In the 270 mm wide middle bay of a sideboard, this shelf holds books or tableware weighing up to 100 N. It lies on four ledges that reach 12 mm in from the bay's walls, centred 28 and 284 mm behind the cabinet's front, and each ledge has an upright lug, 3.5 mm across and 4 mm high, 9 mm from the wall. The front finishes flush with the cabinet and carries a 0.5 mm decor strip, a back panel stands 313 mm behind the front, and the buyer lays the shelf in by hand; 20,000 a year.

With only 270 mm to span, 15 mm decor-faced MDF is ample: 100 N at the centre bends it about 0.2 mm, taking 2,500 N/mm².

The finished shelf is 269 × 312 mm. This leaves 1 mm across the bay and 1 mm at the back, enough to lower it in without scraping the walls. The panel is sawn 311.5 mm deep, and the strip on the front edge makes up the rest.

Four blind holes in the underside drop over the lugs, so the shelf cannot slide out. They are 5 mm wide for a 3.5 mm lug, which takes up the shelf's side play, and 6 mm deep for a 4 mm lug, so the board rests on the ledges and not on the lugs. The holes lie 126 mm either side of the middle. The router bores them from one face, and the top stays plain.

The model, in OpenSCAD:

```openscad
// Middle shelf, drawn upside down: its underside is on z = 0, its finished front on y = 0.

$fn = 96;

WIDTH = 900;
DEPTH = 340;
T = 15;
STANDOFF = 3; // shut door to carcass
CASE_D = DEPTH - T - STANDOFF;
DIVIDER_X = WIDTH / 6 - T; // inner face of a divider: the middle door covers both dividers
BACK_T = 3;
BACK_RECESS = 6;
BACK_Y = CASE_D - BACK_RECESS - BACK_T; // its front face
SHELF_PLAY = 1;
SHELF_D = BACK_Y - SHELF_PLAY;
MIDDLE_SHELF_W = 2 * DIVIDER_X - SHELF_PLAY;
PEG_INSET = 28; // the ledges, 10 wide, begin 23 from the front edge, so a load 25 from it does not tip the shelf
PEG_Y = [PEG_INSET, SHELF_D - PEG_INSET];
LUG_OUT = 9;
LUG_HOLE_D = 5;
LUG_HOLE_DEPTH = 6;
BAND_T = 0.5;
MIDDLE_SHELF_CUT = [MIDDLE_SHELF_W, SHELF_D - BAND_T];
eps = 0.01;

// The panel as it leaves the saw, set back by the band on its front edge.
module sawn(cut) {
    // bored face on z = 0, sawn front edge on y = BAND_T
    translate([-cut[0] / 2, BAND_T, -T])
        cube([cut[0], cut[1], T]);
}

module lug_holes(width) {
    for (end = [-1, 1], y = PEG_Y)
        translate([end * ((width + SHELF_PLAY) / 2 - LUG_OUT), y, -LUG_HOLE_DEPTH])
            cylinder(d = LUG_HOLE_D, h = LUG_HOLE_DEPTH + eps);
}

difference() {
    sawn(MIDDLE_SHELF_CUT);
    lug_holes(MIDDLE_SHELF_CUT[0]);
}
```
